This is the hub of an AGV's drive wheel. Measure from the face of the reducer's output flange, outward positive.

- Flange to ISO 9409-1-50-7-M6: 62.96 mm outside diameter, seven M6 threads and one 6 H7 pin hole on a 50 mm circle.
- Dowel: steel pin ISO 2338, 6 h8 × 12 mm, not m6.
- Reducer's case: 84 mm outside round the flange; its face is at −6 mm and stands still.
- Tyre: bonded on, 200 mm outside, 50 mm wide, its middle at +12 mm.
- Rocker plate: its face is at −18 mm and stands still.
- Dust cap: a 149.8 mm skirt, 12 mm deep, flush with the wheel's outer edge. Its catches stand 0.6 mm proud, 2 mm from the skirt's inner end.

The wheel carries up to 2 kN and 80 N m. Workshops change wheels on the vehicle, and no hammering may reach the reducer's bearings. 600 a year, indoors.

Rim, web and boss come as one iron casting, sand-cast with stock on rim and boss, then turned on both sides and drilled in a jig.

The 9 mm web starts at the flange face, so its middle is only 7.5 mm from the tyre's and the load hardly bends it. The rim is 166 mm outside with a 10 mm wall. It reaches back to −13 mm, which leaves 5 mm to the rocker plate.

A 63.03 mm recess, 4 mm deep, centres on the flange, and its collar stays 2 mm off the reducer's case. Seven M6 screws hold by friction: 7 × 9 kN × 0.15 at 25 mm gives 236 N m against 80.

The dowel is pressed into the hub on the bench, in a 5.985 mm seat, and only slides into the flange. An h8 pin measures 5.982 to 6 mm, so the fit runs from 0.003 mm of play to 0.015 mm of press, and retaining compound secures it in the hub. A shoulder keeps it captive, and a 4 mm hole lets it be knocked out.

A step 12 mm inside the outer edge stops the cap, and a groove 1 mm deep holds its catches. Six 24 mm holes save 0.18 kg.

CAD program (CadQuery, mm):

```python
"""Wheel hub."""

from math import cos, radians, sin
import cadquery as cq

DOWN = (0, 0, -1)
CLEARANCE = {3: 3.4, 4: 4.5, 5: 5.5, 6: 6.6, 8: 9}  # ISO 273 holes
LEAD_IN = 0.5
DOWEL = 6
WHEEL_W = 50
TRACK = 600
RIM_D = 166
RIM_BORE = 150
FLANGE_Y, FLANGE_PILOT, FLANGE_PCD = 288, 63, 50  # ISO 9409-1-50-7-M6
RIM_IN, RIM_OUT = TRACK / 2 - WHEEL_W / 2 - FLANGE_Y, TRACK / 2 + WHEEL_W / 2 - FLANGE_Y
HUB_WEB, HUB_BORE, HUB_HOLE, HUB_HOLE_PCD = 9, 146, 24, 100
HUB_PILOT, HUB_COLLAR, HUB_FILLET, CAP_GROOVE = 4, 38, 3, (1, 3)
HUB_RECESS = FLANGE_PILOT + 0.03  # its play on the flange takes up the scatter of the dowel's place
HUB_DOWEL_SEAT, HUB_KNOCK_OUT = (5.985, 6), 4  # a light press, as iron bears little hoop stress; the seat's shoulder keeps the dowel captive
CAP_DEPTH = 12


def polar(radius, angle):
    return radius * cos(radians(angle)), radius * sin(radians(angle))


def circle_of(diameter, count, first=0):
    return [polar(diameter / 2, first + 360 * k / count) for k in range(count)]


def facing_down(z):
    return cq.Workplane(cq.Plane(origin=(0, 0, z), xDir=(1, 0, 0), normal=DOWN))


rim, bore, seat, pilot, step = RIM_D / 2, HUB_BORE / 2, RIM_BORE / 2, HUB_RECESS / 2, RIM_OUT - CAP_DEPTH
nose, groove, lip = -HUB_PILOT, seat + CAP_GROOVE[0], step + CAP_GROOVE[1]
section = (
    cq.Sketch()
    .polygon([
        (0, 0), (pilot, 0), (pilot, nose + LEAD_IN), (pilot + LEAD_IN, nose), (HUB_COLLAR, nose), (HUB_COLLAR - nose, 0),
        (bore, 0), (bore, RIM_IN), (rim, RIM_IN), (rim, RIM_OUT),
        (groove, RIM_OUT), (seat, RIM_OUT - 2), (seat, lip), (groove, lip), (groove, step), (bore, step), (bore, HUB_WEB), (0, HUB_WEB),
        (0, 0),
    ])
    .vertices(cq.selectors.BoxSelector((bore - 0.01, -1, -1), (bore + 0.01, HUB_WEB + 1, 1)))
    .fillet(HUB_FILLET)
)
hub = (
    cq.Workplane("XZ")
    .placeSketch(section)
    .revolve(360, (0, 0), (0, 1))
    .copyWorkplane(cq.Workplane("XY", origin=(0, 0, RIM_OUT)))
    .pushPoints(circle_of(FLANGE_PCD, 8)[1:])
    .hole(CLEARANCE[6])
    .copyWorkplane(facing_down(0))
    .pushPoints([(FLANGE_PCD / 2, 0)])
    .cboreHole(HUB_KNOCK_OUT, HUB_DOWEL_SEAT[0], HUB_DOWEL_SEAT[1])
    .copyWorkplane(facing_down(HUB_DOWEL_SEAT[1]))
    .pushPoints([(FLANGE_PCD / 2, 0)])
    .cskHole(HUB_KNOCK_OUT, DOWEL - 0.2, 118)  # the drill's point
    .copyWorkplane(cq.Workplane("XY", origin=(0, 0, RIM_OUT)))
    .pushPoints(circle_of(HUB_HOLE_PCD, 6))
    .hole(HUB_HOLE)
)

result = hub
```
